On each side of a steam vessel, a bracket takes the pull of the lid's closure into the vessel's 344 mm rim and hangs the vessel in its cabinet; with two per machine, 1200 are needed a year. Measured from the vessel's axis, an upright post with a 36 mm shoulder above, an M20 stub and a 30 mm nut below stands at 195 mm, and a supporting sheet lies against the bracket's end at 236 mm, with M8 screws 30 mm to each side of the middle. On the left side a 12 mm switch hangs down 37 mm in front of the post and must stay clear of hot metal, and at three times the working pressure the post pulls upward with 25.5 kN, which may not bend anything for good or let the two posts lean.

The post pulls 23 mm outside the rim, so the root carries 25.5 x 23 = 587 N m. A 304 plate 104 mm wide and 20 mm thick has a section modulus of 6930 mm³ there, which gives 85 MPa against a yield of about 210.

That holds only if the weld is as thick as the plate. The inner edge follows the rim and is bevelled 9 mm from both faces, leaving a 2 mm land, so the weld goes right through.

The outline is profile cut. Holes and seats are milled after welding, because weld shrinkage would otherwise tilt the posts. The 38 mm spot faces, 1 mm deep above and below, clear both the shoulder and the corners of the nut. The post's hole is 20.5 mm.

A 17 mm hole leaves 2.5 mm of air round the switch. Turned half round, the same piece serves the other side, where this hole stays empty. Two M8 threads, 17 mm deep, enter the end face at mid thickness.

CAD program (build123d, mm):

```python
"""Lug. Bevelled from both faces, so that its weld to the rim goes right through."""

from build123d import *

BOLT_Y = 30
BORE_R = 150
RIM_R = 172
LUG_T, LUG_W, LUG_X, LUG_BEVEL, SPOT_D, SPOT_H = 20, 104, 236, 9, 38, 1
POST_X = 195
SWITCH_Y = -37
SWITCH_D = 12
X = Vector(1, 0, 0)
Z = Vector(0, 0, 1)


def at(point, z_dir=Z, x_dir=None):
    return Plane(origin=Vector(point), x_dir=x_dir, z_dir=z_dir).location


def turned(profile):
    """An outline of (radius, z), revolved."""
    with BuildPart() as part:
        with BuildSketch(Plane.XZ):
            Polygon(*profile, align=None)
        revolve(axis=Axis.Z)
    return part.part


def holes(places, d, depth=None, way=Z):
    """Drills the piece in hand from points on a face that looks along way."""
    with Locations(*[at(p, way) for p in places]):
        Cylinder(d / 2, 2 * (depth or 4), mode=Mode.SUBTRACT)


def lug_plate():
    with BuildPart() as plate:
        with BuildSketch():
            Rectangle(LUG_X, LUG_W, align=(Align.MIN, Align.CENTER))
            fillet(vertices().group_by(Axis.X)[-1], 5)
            Circle(RIM_R, mode=Mode.SUBTRACT)
        extrude(amount=LUG_T)
    return plate.part


LUG_BOLTS, POST_HOLE, SWITCH_HOLE = [(LUG_X, s * BOLT_Y, LUG_T / 2) for s in (-1, 1)], 20.5, SWITCH_D + 5

toe = RIM_R + LUG_BEVEL
with BuildPart() as lug:
    add(lug_plate())
    add(Rot(0, 0, 180) * turned([(toe, 0), (toe - LUG_T / 2, LUG_T / 2), (toe, LUG_T), (BORE_R, LUG_T), (BORE_R, 0)]), mode=Mode.SUBTRACT)
    holes([(POST_X, 0)], POST_HOLE, LUG_T)
    holes([(POST_X, 0, 0), (POST_X, 0, LUG_T)], SPOT_D, SPOT_H)
    holes([(POST_X, -SWITCH_Y)], SWITCH_HOLE, LUG_T)
    holes(LUG_BOLTS, 8, 17, X)
    holes(LUG_BOLTS, 6.8, 21, X)

result = lug.part
```
